If the azimuth drive of our telescope runs away, a striker under the turning fork hits a rubber buffer. Design what holds the two buffers, one for each direction.

Measure from the azimuth axis and from the top of the pedestal's deck, an aluminium disc of 520 mm diameter and 20 mm thickness. The buffers are silicone blocks, 29.6 × 39.6 × 22 mm, the 39.6 mm upright, and their four 22 mm edges are rounded to 5 mm. Their centres lie 299 mm out, measured along one radial centreline, and 19 mm above the deck. Their striking faces look away from each other, 80 mm each side of the radial centreline.

A hit gives about 1 kN along the buffer's axis, from either side. The fork sweeps past 53 mm above the deck. Below the deck's top, a cloth skirt reaches out to 264 mm radius. Fix the part to the deck only. Vacuum and sunlight; one a year.

The buffers sit outside the deck's rim, so the part is a box on a foot that reaches inward. I mill both from one piece of 6061, since a joint between them would carry the whole blow.

The box is 62 × 140 × 63 mm. Its top is 47 mm above the deck, 6 mm under the fork, and its inner side clears the skirt by 4 mm. It is hollowed from below to 8 mm walls, but the ends stay 22 mm thick. Each has a pocket 12 mm deep for its buffer, with 10 mm of metal behind. Four M4 holes round each pocket take a retaining frame.

The foot is 60 mm wide and 10 mm thick, and flares where it meets the box. Four M6 screws hold it, centred 70 mm from the line of the blow. A 1 kN hit twists them with 70 N·m, and the worst screw carries about 0.94 kN, or 47 MPa in shear.

CAD program (build123d, mm):

```python
"""Bumper housing. The origin lies on top of the deck, 299 mm from the azimuth axis; x points outward along the radial centreline, and z up."""

from typing import NamedTuple
from build123d import *

X, Y, Z = Vector(1, 0, 0), Vector(0, 1, 0), Vector(0, 0, 1)
CUT = Mode.SUBTRACT


class Screws(NamedTuple):
    """A pattern of like screws. Each seat lies under a head, with its z axis pointing out of the work."""

    size: int
    length: int
    seats: list
    kind: str = "Screw"

    def on(self, *frames):
        return self._replace(seats=[frame * seat for frame in frames for seat in self.seats])

    def within(self, frame):
        return self.on(frame.inverse())


def grid(xs, ys, zs):
    return [(x, y, z) for x in xs for y in ys for z in zs]


def both(half):
    return (-half, half)


def widened(limits, by):
    return (limits[0] - by, limits[1] + by)


def facing(way, points):
    return [Location(Plane(point, z_dir=way)) for point in points]


def frame(origin, x_dir, z_dir):
    return Location(Plane(origin, x_dir, z_dir))


PITCH = {3: 0.5, 4: 0.7, 5: 0.8, 6: 1, 8: 1.25, 10: 1.5, 16: 2}
CLEARANCE = {3: 3.4, 4: 4.5, 5: 5.5, 6: 6.6, 8: 9, 10: 11}
HEAD = {3: 5.5, 4: 7, 5: 8.5, 6: 10, 8: 13, 10: 16}
BUMPER_X, BUMPER_Y, BUMPER_Z, BUMPER_FOOT = both(31), both(70), (-16, 47), (-100, 30, 10)
PAD_W = 30
PAD_H = 40
PAD_SUNK = 12
PAD_Z = 19
BUMPER_SCREWS = Screws(6, 20, facing(Z, grid((-86, -54), both(17), [BUMPER_FOOT[2]])))
PADS = [frame((0, side * (BUMPER_Y[1] - PAD_SUNK), PAD_Z), X, Y * side) for side in both(1)]
PAD_PLATE = (60, 54, 2)
PAD_PLATES = [pad * Pos(0, 0, PAD_SUNK) for pad in PADS]
PAD_PLATE_SCREWS = Screws(4, 8, facing(Z, grid(both(23), both(16), [PAD_PLATE[2]])), "Button screw")


def block(x, y, z, radius=0, mode=Mode.ADD, plane=Plane.XY):
    """A box between three pairs of limits, its upright edges rounded."""
    prism([(x[0], y[0]), (x[1], y[0]), (x[1], y[1]), (x[0], y[1])], z, radius, mode, plane)


def outline(corners, radius=0, plane=Plane.XY):
    """A polygon with rounded corners; a corner (x, y, r) has a radius of its own."""
    with BuildSketch(plane) as sketch:
        with BuildLine():
            Polyline(*[corner[:2] for corner in corners], close=True)
        make_face()
        for x, y, *own in corners:
            if r := (own[0] if own else radius):
                fillet(sketch.vertices().sort_by_distance((x, y, 0))[0], r)
    return sketch.sketch


def prism(corners, z, radius=0, mode=Mode.ADD, plane=Plane.XY):
    extrude(outline(corners, radius, plane.offset(z[0])), z[1] - z[0], dir=plane.z_dir, mode=mode)


def holes(seats, d, depth):
    with Locations(*seats):
        Cylinder(d / 2, depth, align=(Align.CENTER, Align.CENTER, Align.MAX), mode=CUT)


def clearance(screws, sunk=0):
    """Clearance holes for the screws, counterbored over their seats by sunk."""
    holes(screws.seats, CLEARANCE[screws.size], screws.length)
    if sunk:
        holes([seat * Pos(0, 0, sunk) for seat in screws.seats], HEAD[screws.size] + 1, sunk)


def tapped(screws, beyond=0):
    """Tapped holes for the screws, with room for the tap's lead; beyond carries them through a wall."""
    above = 6 if screws.kind == "Set screw" else 0
    holes([seat * Pos(0, 0, above) for seat in screws.seats], screws.size, above + screws.length + (beyond or 3.5 * PITCH[screws.size]))


reach, half, thickness = BUMPER_FOOT
with BuildPart() as housing:
    block(BUMPER_X, BUMPER_Y, BUMPER_Z, 4)
    prism([(reach, -half, 6), (BUMPER_X[0], -half, 11), (BUMPER_X[0], -half - 20, 0), (0, 0, 0), (BUMPER_X[0], half + 20, 0), (BUMPER_X[0], half, 11), (reach, half, 6)], (0, thickness))
    block(widened(BUMPER_X, -8), widened(BUMPER_Y, -22), (BUMPER_Z[0], BUMPER_Z[1] - 8), 11, CUT)
    for pad in PADS:
        block(both(PAD_W / 2), both(PAD_H / 2), (0, PAD_SUNK), 5, CUT, Plane(pad))
    clearance(BUMPER_SCREWS)
    tapped(PAD_PLATE_SCREWS.on(*PAD_PLATES))

result = housing.part
```
